Swing arm and gearbox of a robot vacuum's left drive wheel.
- Datum: motor axis at the motor's front face; x to the wheel axle, y up, z outboard.
- Motor: 27.7 mm can on the −z side, boss 10, M2.5 threads at (0, ±8).
- Gears need 11 mm of depth. 2 mm pins, 14 long, at x 10, 22, 37; axle at x 53.1 in a 5 x 8 x 4 bush. Largest gear radius 12.4. A cover closes the outboard side, and its 8 mm stub is the outer pivot, in the bay's outer wall at z 18.3 to 20.2.
- Pivots 24° in a 31.8 mm saddle round the motor, z −5.1 to −3.2. Bay wall at z −3.2.
- Upper stop touches at (50, 15.8). Lower stop, at 24°: the end of a slot in the bay's roof, at (11.4, 19.5).
- Spring hook, 0.7 mm wire, pulls 12 N along x at (−0.2, 25.5).
- A switch plunger touches at (−1.5, 22.2), z 2.5. It stays pressed to 15 mm of wheel drop, and is let out 1.4 mm at 24°.
- Wheel load up to 26 N. Greased inside, dusty outside.
- 100,000 a year.

One PC-ABS moulding does the work of gearbox, motor mount and suspension arm, so the shaft centres cannot shift against each other. It is a trough with round ends of radius 15.8, a 2.5 mm floor and 1.9 mm walls, which leaves over 1 mm round the largest gear.

A 31.5 mm sleeve round the motor turns in the saddle, and a 34 mm collar beside it stops 0.3 mm short of the bay's wall. Pin holes are 1.99 mm for a light press. The bush sits against a lip in a boss that projects inboard.

The spring pulls a 13 x 2.5 mm horn with a 2.2 mm eye. At its root, 12 N x 9.7 mm over 2.5 x 13²/6 gives about 2 MPa. The horn's face keeps the switch pressed, and a ramp 1.6 mm deep at its edge lets the plunger out near full drop. Its other edge meets the lower stop.

Four posts take 2.2 mm screws for the cover. Everything draws along z, without side cores. Left whole, the foot radii of the two posts at x 44 would break out through the wall in slivers 0.24 mm wide, which would catch in the mould. They are therefore cut off inside the wall, and its outer face stays smooth.

The part in CadQuery (millimetres):

```python
"""Left gear case."""

import math
import cadquery as cq

DRAFT = 1
DEEP_DRAFT = 0.6  # on bosses, ribs and wells
ROOT_R, RIB_ROOT_R = 0.8, 0.5  # at the bush's boss and the motor's seat, and at the screw posts and the collar's edge; the corner of a shell has half its wall
BIG, SMALL = 2.9, 2.2  # thread-forming screws
PILOT = {BIG: 2.3, SMALL: 1.75}
BOSS = {BIG: 6, SMALL: 4.6}
LEAD_IN = 0.4  # chamfer at the mouth of a bore
SIDES = (1, -1)  # above and below the x axis
STAGES = ((0.5, 12, 28), (0.5, 12, 36), (0.6, 12, 38), (0.7, 12, 34))
CASE_FLOOR, CASE_ROOM, END_PLAY = 2.5, 11, 0.2
CASE_RIM = CASE_FLOOR + CASE_ROOM
PIN_D = 2
PIN_L = 14
PIN_SEAT = PIN_D - 0.01
HUB_D = 4.2
UPPER_LAYER = 5  # wheels of the second layer start this far above the floor
CLUSTERS = (((0.6, 3.6), (3.6, 9.2)), ((UPPER_LAYER, 8.4), (0.5, UPPER_LAYER)), ((0.6, 4.4), (4.4, 10.5)))  # heights of each wheel and its pinion
WHEEL_D = 60
AXLE_Z = WHEEL_D / 2
WHEEL_AXES = [sum(m * (p + w) / 2 for m, p, w in STAGES[:k]) for k in range(len(STAGES) + 1)]
ARM_L = WHEEL_AXES[-1]
ARM_Y = 93.5
ARM_R = 15.8
ARM_WALL = 1.9
COLLAR_R = 17
ARM_SCREWS = ((13.5, 11.9), (44, 13.1))
BUSH_D = 8
BUSH_L = 4
BUSH_LIP = 1
WHEEL_MOTOR_D = 27.7
WHEEL_MOTOR_BOSS = 10
WHEEL_MOTOR_HOLES = 8
HORN_X = (-10.5, 2.5)
HORN_RAMP = (2.8, 1.6)
HORN_EYE_X = -0.2
HORN_EYE_D = 2.2
SPRING_Z = 55.5
WHEEL_BAY_Y = (90.3, 111.8, 129.3)


def pairs(*points):
    """Each point, and its mirror image across the x axis."""
    return [(x, side * y) for x, y in points for side in SIDES]


def lean(height, draft=DRAFT):
    return height * math.tan(math.radians(draft))


def posts(places, d, z0, z1, draft=DEEP_DRAFT):
    """Round posts from z0 to z1, d across at z1."""
    height = abs(z1 - z0)
    centres = cq.Workplane("XY", origin=(0, 0, z0)).pushPoints(places)
    if not draft:
        return centres.circle(d / 2).extrude(z1 - z0)
    post = cq.Solid.makeCone(d / 2 + lean(height, draft), d / 2, height, dir=cq.Vector(0, 0, z1 - z0))
    return centres.eachpoint(lambda at: post.moved(at), True)


def bores(places, d, z0, z1):
    return posts(places, d, z0, z1, 0)


def lead_ins(places, d, z, way, size=LEAD_IN):
    """Chamfers at the mouths of holes that go up (way 1) or down (-1) from z."""
    return posts(places, d, z, z + way * size, 45)


def arm(r, z0, z1, draft=0):
    """The outline of the arm at z0, narrowing toward z1."""
    outline = cq.Workplane("XY", origin=(0, 0, z0)).center(ARM_L / 2, 0).slot2D(ARM_L + 2 * r, 2 * r)
    return outline.extrude(z1 - z0, taper=draft) if draft else outline.extrude(z1 - z0)


HORN_TOP = SPRING_Z - AXLE_Z + 2.5

sleeve, (run, rise) = WHEEL_BAY_Y[0] - ARM_Y, HORN_RAMP
centre, axle = [(0, 0)], [(ARM_L, 0)]

# the drop switch runs off this ramp when the wheel hangs free
ramp = (
    cq.Workplane("XZ")
    .polyline([
        (HORN_X[0] - run, CASE_FLOOR - 2 * rise),
        (HORN_X[0] + 2 * run, CASE_FLOOR + rise),
        (HORN_X[0] - run, CASE_FLOOR + rise),
    ])
    .close()
    .extrude(-(HORN_TOP + 1))
)
horn = (
    cq.Workplane("XY")
    .box(HORN_X[1] - HORN_X[0], HORN_TOP - (ARM_R - 5), CASE_FLOOR, centered=False)
    .translate((HORN_X[0], ARM_R - 5, 0))
    .edges("|Z")
    .fillet(1.5)
    .cut(ramp)
    .cut(bores([(HORN_EYE_X, SPRING_Z - AXLE_Z)], HORN_EYE_D, 0, CASE_FLOOR))  # eye for the spring's hook
)

collar = cq.Workplane("XY").circle(COLLAR_R).extrude(sleeve + 0.3).faces("<Z").edges().fillet(RIB_ROOT_R)

case = (
    arm(ARM_R, 0, CASE_RIM, DEEP_DRAFT)
    .union(horn)
    .union(collar)
    .union(posts(centre, 2 * ARM_R - 0.1, sleeve + 0.3, sleeve - 3.5, DRAFT))
    .union(posts(axle, BUSH_D + 4.6, 0, CASE_FLOOR - BUSH_L - BUSH_LIP))
    .edges(cq.selectors.BoxSelector((ARM_L - BUSH_D, -BUSH_D, -0.1), (ARM_L + BUSH_D, BUSH_D, 0.1), boundingbox=True))
    .fillet(ROOT_R)
)

# room for the gears, and the motor's seat
room = arm(ARM_R - ARM_WALL, CASE_RIM, CASE_FLOOR, DEEP_DRAFT).faces("<Z").edges().fillet(ARM_WALL / 2)
motor_seat = posts(centre, WHEEL_MOTOR_D + 0.2, sleeve - 3.5, 0, DRAFT).faces(">Z").edges().fillet(ROOT_R)
case = (
    case.cut(room)
    .cut(motor_seat)
    .cut(bores(centre, WHEEL_MOTOR_BOSS + 0.1, 0, CASE_FLOOR))
    .cut(lead_ins(centre, WHEEL_MOTOR_BOSS + 0.1, 0, 1))
    .cut(bores(pairs((0, WHEEL_MOTOR_HOLES)), 2.8, 0, CASE_FLOOR))
)

# the bush is shut in between a lip and what turns on the axle
case = (
    case.cut(bores(axle, BUSH_D - 0.08, CASE_FLOOR, CASE_FLOOR - BUSH_L))
    .cut(bores(axle, BUSH_D - 2 * BUSH_LIP, CASE_FLOOR, CASE_FLOOR - BUSH_L - BUSH_LIP))
    .cut(posts(axle, BUSH_D - 0.08, CASE_FLOOR, CASE_FLOOR - 1.1, 20))  # lead-in
)

# the pins are pressed lightly into the case; collars keep the wheels and their gates off it
for x, (wheel_z, pinion_z) in zip(WHEEL_AXES[1:4], CLUSTERS):
    mouth = CASE_FLOOR
    if pinion_z > wheel_z:
        mouth += wheel_z[0] - END_PLAY
        case = case.union(posts([(x, 0)], HUB_D, CASE_FLOOR, mouth, DRAFT))
    case = case.cut(bores([(x, 0)], PIN_SEAT, mouth, CASE_FLOOR - (PIN_L - CASE_ROOM) / 2))
    case = case.cut(lead_ins([(x, 0)], PIN_SEAT, mouth, -1, 0.3))

# each screw post stands on a disc that sinks into the floor
screw_post = (
    cq.Workplane("XY", origin=(0, 0, CASE_FLOOR - 1))
    .circle(BOSS[SMALL])
    .extrude(1)
    .union(posts(centre, BOSS[SMALL], CASE_FLOOR, CASE_RIM))
    .edges(cq.selectors.RadiusNthSelector(1))
    .fillet(RIB_ROOT_R)
    .val()
)
screw_posts = (
    cq.Workplane("XY")
    .pushPoints(pairs(*ARM_SCREWS))
    .eachpoint(lambda at: screw_post.moved(at), True)
    .combine()
    .intersect(arm(ARM_R - 0.15, 0, CASE_RIM + 1))  # keeps their foot radii inside the wall
)
pilot_d = PILOT[SMALL] - 2 * lean(CASE_ROOM, DEEP_DRAFT)
case = case.union(screw_posts).cut(posts(pairs(*ARM_SCREWS), pilot_d, CASE_RIM, CASE_FLOOR))

result = case
```
